One shaft is to carry a motor's rotor and drive a worm wheel directly. Positions in mm from the mesh's middle, forward positive:

- rear bearing 608, 8 × 7, at −170.2 to −163.2;
- lamination stack, bore 11, at −145 to −93;
- commutator, bore 11.5, at −82 to −64;
- bearing 6001, 12 × 8, at −58 to −50, which takes all thrust;
- bush, bore 8, at 22 to 30.

The acetal wheel has 47 teeth of normal module 1.75 at a right-hand 17° helix, with a 20° pressure angle square to the tooth, 86 pitch diameter and 89.5 outside. It is 52 away at right angles, and three teeth pass in each turn. The front end goes in through a 23.5 mm bore.

Speed 2,460 rpm. Torque 0.64 N m, briefly 1.5, with 395 N of thrust either way. The wheel must be able to drive the shaft. 3,000 a year.

Cutting the worm on the rotor's own shaft saves a coupling and its alignment. C45 is turned on centres, hardened at the worm, then ground at its seats and polished on the flanks, because low friction is what lets the wheel drive back. The centre holes are 60° cones 4 mm wide, with a 2 mm pilot to 4.5 mm deep. The grinder's 60° centre bears on the cone, and its point, 3.5 mm in, stays clear. In a 90° cone 2 mm deep it would stand on its point, and the seats could not be ground true.

The wheel fixes the thread. A distance of 52 less a pitch radius of 43 leaves 9 mm, and three starts at that radius give a 17° lead. The outside is 21.5 mm and passes the 23.5 mm bore. The thread is 34 mm long, nearly all of the 34.7 mm over which the wheel's tips overlap it.

The flanks slope 20.8° in the section along the axis, which is 20° square to the thread, as the wheel has. A slope of 20° along the axis would be only 19.2° square to the thread, and at the thread's tip would put each flank 0.03 mm out. The gap at the pitch radius is 3.07 mm.

Behind the worm, diameters fall toward the rear: 12.01, 11.54, 11.04 and 8.01 mm. Front bearing, commutator, stack and rear bearing are each pressed on from that end, past smaller seats.

A 16 mm collar and a circlip groove hold the 6001 for thrust both ways. The front journal is 7.97 mm in its bush.

The model, in CadQuery:

```python
"""Worm shaft."""

import math
import cadquery as cq

B6001 = (12, 28, 8)
B608 = (8, 22, 7)
K6 = 0.009  # a bearing's journal over its bore
CENTRE_HOLE = (4, 2, 4.5)  # width, pilot and depth of the 60° holes for grinding between centres
WORM_Y = 52
NOSE_END = -58
MODULE, TEETH, STARTS, LEAD_ANGLE, PRESSURE, BACKLASH = 1.75, 47, 3, 17, 20, 0.2
WORM_PITCH = math.pi * MODULE / math.cos(math.radians(LEAD_ANGLE))
GEAR_R = WORM_PITCH * TEETH / (2 * math.pi)
WORM_R = WORM_Y - GEAR_R
WORM_HALF = 17
WORM_SLOPE = math.tan(math.radians(PRESSURE)) / math.cos(math.radians(LEAD_ANGLE))  # the flanks' slope along the axis, which gives PRESSURE square to the thread
WORM_ROOT_GAP = WORM_PITCH / 2 - 2.5 * MODULE * WORM_SLOPE + BACKLASH
SHAFT_REAR = -170.2
SHAFT_FRONT = 30
WORM_GROOVE = (11.5, 1.1)
CORE_Z = (-145, -93)
CORE_BORE = 11
COMMUTATOR_Z = (-82, -64)
COMMUTATOR_BORE = 11.5


def stepped(start, *steps, lead=0.5):
    """The (radius, z) contour of a turned piece from its (diameter, end) steps, with a lead-in chamfer on each outside edge."""
    points, radii = [], [0, *(d / 2 for d, _ in steps), 0]
    for k, (d, end) in enumerate(steps):
        r = d / 2
        before, after = min(lead, (r - radii[k]) / 2), min(lead, (r - radii[k + 2]) / 2)
        points += [(r - before, start), (r, start + before)] if before > 0.1 else [(r, start)]
        points += [(r, end - after), (r - after, end)] if after > 0.1 else [(r, end)]
        start = end
    return points


def centres(contour, hole=CENTRE_HOLE):
    """The inner contour of a shaft with a 60° centre hole and its pilot in each end."""
    start, end = contour[0][1], contour[-1][1]
    wide, pilot, deep = hole
    steep = math.tan(math.radians(60))
    half = [(wide / 2, 0), (pilot / 2, (wide - pilot) / 2 * steep), (pilot / 2, deep - pilot / 2 / steep), (0, deep)]
    return [(r, start + z) for r, z in half] + [(r, end - z) for r, z in half[::-1]]


def turned(points):
    """A round piece about the z axis from the (radius, z) corners of half its section."""
    return cq.Workplane("XZ").polyline(points).close().revolve(360, (0, 0, 0), (0, 1, 0))


CORE_SEAT, COMMUTATOR_SEAT, WORM_COLLAR, WORM_NECK, WORM_JOURNAL = CORE_BORE + 0.04, COMMUTATOR_BORE + 0.04, (16, -46), 13, (7.97, 19.5)
WORM = stepped(SHAFT_REAR, (B608[0] + K6, SHAFT_REAR + B608[2]), (CORE_SEAT, CORE_Z[1]), (COMMUTATOR_SEAT, COMMUTATOR_Z[1]), (B6001[0] + K6, NOSE_END + B6001[2]), WORM_COLLAR,
               (WORM_NECK, -WORM_HALF), (2 * (WORM_R + MODULE), WORM_HALF), (WORM_NECK, WORM_JOURNAL[1]), (WORM_JOURNAL[0], SHAFT_FRONT))

lead, root, over = STARTS * WORM_PITCH, WORM_R - 1.25 * MODULE, WORM_R + MODULE + 0.3
flare = WORM_ROOT_GAP / 2 + (over - root) * WORM_SLOPE
turn = (
    cq.Workplane("XZ")
    .polyline([(root, -WORM_ROOT_GAP / 2), (over, -flare), (over, flare), (root, WORM_ROOT_GAP / 2)])
    .close()
    .sweep(cq.Wire.makeHelix(lead, lead, WORM_R), isFrenet=True)
)

groove_r, groove_z = WORM_GROOVE[0] / 2, NOSE_END - WORM_GROOVE[1]
groove = turned([(groove_r, groove_z), (B6001[0], groove_z), (B6001[0], NOSE_END), (groove_r, NOSE_END)])

shaft = turned(WORM + centres(WORM)[::-1]).cut(groove)
for k in range(-2 * STARTS, STARTS + 1):
    shaft = shaft.cut(turn.translate((0, 0, k * WORM_PITCH)))

result = shaft
```
